The cross bar on top of a survey machine's mast is a square steel tube: 30 × 30 mm outside, 2.5 mm wall, 4 mm outside corner radius. It is cut square and open at both ends, about 1.7 m above the ground. We want both ends closed for good, against rain, insects and cut fingers.

Use the tube's end face and its axis as datum. Nothing else mates there, and the closure carries no load beyond a knock from a branch or a sling. The bar drains through a hole of its own, so the closure needs none. The tube is welded and painted as part of a larger assembly. We fit 120 of these a year.

A plastic plug would be quick, but it can't go through the paint oven and works loose in the sun. A welded steel plate lasts as long as the bar and is painted with it.

The plate lies on the tube's end, not inside it. Inside, it would have to fit round the tube's seam. On the end, its size hardly matters as long as the weld has somewhere to sit. So I make it 29 mm square, 1 mm less than the tube. Centred, it leaves a 0.5 mm step all round for a small fillet weld and still overlaps the wall by 2 mm.

The 4 mm corners follow the tube's, so nothing sharp sticks out. S235 sheet of 2.28 mm is close to the tube's wall, and both take the weld heat alike. The part is a plain laser-cut blank with no bend or hole.

The part in build123d (millimetres):

```python
"""Top bar cap."""

from functools import cache
from math import radians, sin, tan
from build123d import *

PANEL = 2.28
TOP_TUBE = (30, 30, 2.5, 4)


def oblong(x0, x1, y0, y1, r=0):
    return [(x0, y0, r), (x1, y0, r), (x1, y1, r), (x0, y1, r)]


def centred(w, h, r=0, about=(0, 0)):
    return oblong(about[0] - w / 2, about[0] + w / 2, about[1] - h / 2, about[1] + h / 2, r)


def outline(corners, plane=Plane.XY):
    """A closed sketch through corners (x, y), rounded where they have a radius (x, y, r)."""
    points, turns = [Vector(c[0], c[1]) for c in corners], []
    for k, (corner, p) in enumerate(zip(corners, points)):
        r = corner[2] if len(corner) > 2 else 0
        a, b = (points[k - 1] - p).normalized(), (points[(k + 1) % len(points)] - p).normalized()
        half = radians(a.get_angle(b)) / 2
        turns.append((p + a * (r / tan(half)), p + (a + b).normalized() * (r / sin(half) - r), p + b * (r / tan(half))) if r else (p,))
    with BuildSketch(plane) as sketch:
        with BuildLine():
            for last, turn in zip(turns[-1:] + turns, turns):
                if (turn[0] - last[-1]).length > 1e-6:
                    Line(last[-1], turn[0])
                if len(turn) > 1:
                    ThreePointArc(*turn)
        make_face()
    return sketch.sketch


def prism(corners, z0, z1, plane=Plane.XY, mode=Mode.ADD):
    extrude(outline(corners, plane.offset(z0)), z1 - z0, dir=plane.z_dir, mode=mode)


def tube_cap(section):
    with BuildPart() as piece:
        prism(centred(section[0] - 1, section[1] - 1, section[3]), 0, PANEL)
    return piece.part


@cache
def make_top_bar_cap():
    return tube_cap(TOP_TUBE)


result = make_top_bar_cap()
```
